A dark band runs round the top of our delivery robot, and this piece is its long stretch behind each side camera. It is only for looks: no lamp lies behind it. It sits on a straight aluminium strip whose outer face leans inward by 10 degrees and is 39 mm high along the slope. At the foot of that face is a ledge 3.2 mm wide. The roof's rim is about 42 mm up the slope from the ledge. Lengthways, the corner lens ends at 0 and the camera's hood starts at about 271 mm, measured beside this piece. It lives in sun and rain and gets washed. Make one shape that fits both sides, 80 a year.

The seat is straight and flat, so the lens can be flat too, and then it needs no mould. I laser-cut it from 3 mm smoked acrylic, whose dark tint goes right through the sheet and can't wash off.

It is a plain rectangle, 266.5 × 41 mm. The length leaves 0.5 mm at the corner lens and about 4 mm at the camera hood. The height covers the whole 39 mm seat and stands 2 mm above it, which hides the aluminium's upper edge and still leaves a narrow seam under the roof. At 3 mm thick it lies just within the 3.2 mm ledge.

The back is bonded to the aluminium over its full length, so there are no holes to crack from. A rectangle has no hand, and the same piece serves left and right.

The part in OpenSCAD (millimetres):

```openscad
/* Long side lens, drawn flat: x = 0 is the middle of its length, 133.75 mm from the end of the corner lens; y runs up the slope from its foot,
and its bonded back is at z = 0. The constants count along the robot, where the corner lens ends at -351. */

$fn = 96;

WALL = 3;
SEAM = 1;
MID = -25;
OPENING_REAR = -351;
SIDE_HOOD_W = 116;
SIDE_LENS = [OPENING_REAR + SEAM / 2, MID - SIDE_HOOD_W / 2 - SEAM];
LENS_H = 41;
length = SIDE_LENS[1] - SIDE_LENS[0];

translate([-length / 2, 0, 0])
    cube([length, LENS_H, WALL]);
```
